A sealed transformer tank needs a small valve that lets gas out at 35 kPa. This is the valve's body. Heights are from the shoulder that seals on the tank.

- Tank side: a G1/4 female socket, 16 mm deep, with a bonded seal 20.6 mm across and 2 mm thick under the shoulder.
- Inside: a poppet 18 mm in diameter and 4 mm thick, on a 2 mm nitrile ring of 18 × 14 mm. It lifts 5 mm.
- A spring, 13 mm across, must be 23 mm long between the shut poppet and the cap, without any setting.
- The cap has an M22 × 1.5 male thread, 8 mm long under its shoulder.
- The outlet must not throttle the inlet.
- It stands in a ventilated outdoor housing, at −15 to 40 °C, and meets oil vapour.
- It is screwed in with a spanner.
- Volume: 200 a year, one for each tank.

All but the outlet lies on one axis, so the body is turned from 30 mm brass hexagon. Brass cuts cleanly, seals well and does not rust in damp air. The lowest 8 mm stay hexagonal for the spanner, and their face covers the bonded seal.

The poppet's seat is at height 8 and the top face at 45. The cap's shoulder stops on that face and its thread reaches down 8, to 37. That leaves 29 mm for ring, poppet and spring: 2 + 4 + 23. The spring's force is thus set by turned lengths.

The chamber is 20.5 mm wide and leaves the poppet 1.25 mm all round. The inlet is 8 mm, or 50 mm². A 6 mm hole drilled across both walls gives 2 × 28 = 56 mm² of outlet. The lifted poppet stands before its upper half, so the flow is still to be tested.

A larger inlet would thin the G1/4 stem's 1.6 mm wall.

The part in OpenSCAD (millimetres):

```openscad
// Relief body.

$fn = 96;

PORT = 13.16;
PORT_PITCH = 1.337;
// in pitches: a thread's run-out, and how much thinner its relief is
RUN_OUT = 2;
UNDERCUT = 1.5;
RELIEF_D = 28;
RELIEF_H = 45;
RELIEF_BORE = 8;
RELIEF_SEAT = 8;
RELIEF_TAIL = 15;
RELIEF_VENT = 6;
RELIEF_HEX = 30;
RELIEF_CAP = [22, 8, 1.5];  // thread, length, pitch
BEVEL = 0.5;
eps = 0.01;

thread = RELIEF_CAP[0];
long = RELIEF_CAP[1];
pitch = RELIEF_CAP[2];

// A profile of [diameter, z], revolved about z.
module turned(profile) {
    rotate_extrude()
        polygon([for (p = profile) [p[0] / 2, p[1]]]);
}

// A threaded end, with its lead-in and the relief at its shoulder.
module stud(d, shoulder, tip, pitch) {
    root = d - UNDERCUT * pitch;
    step = sign(tip - shoulder) * pitch;
    relief = shoulder + RUN_OUT * step;
    turned([
        [0, shoulder], [root, shoulder], [root, relief], [d, relief],
        [d, tip - step / 2], [d - pitch, tip], [0, tip]
    ]);
}

module hexagon(flats, h) {
    cylinder(h = h, d = flats / cos(30), $fn = 6);
}

// A round bar with its top edge chamfered.
module barrel(d, h, size) {
    turned([[0, 0], [d, 0], [d, h - size], [d - 2 * size, h], [0, h]]);
}

// A round hole from z = bottom, open at z = top.
module hole(d, bottom, top) {
    translate([0, 0, bottom])
        cylinder(h = top - bottom + eps, d = d);
}

difference() {
    union() {
        stud(PORT, 0, -RELIEF_TAIL, PORT_PITCH);
        hexagon(RELIEF_HEX, RELIEF_SEAT);
        barrel(RELIEF_D, RELIEF_H, BEVEL);
    }
    hole(RELIEF_BORE, -RELIEF_TAIL - eps, RELIEF_H);
    hole(thread - pitch, RELIEF_SEAT, RELIEF_H);
    hole(thread, RELIEF_H - long - RUN_OUT * pitch, RELIEF_H);
    translate([0, 0, RELIEF_SEAT + 5])
        rotate([90, 0, 0])
            cylinder(h = RELIEF_D + 2, d = RELIEF_VENT, center = true);
}
```
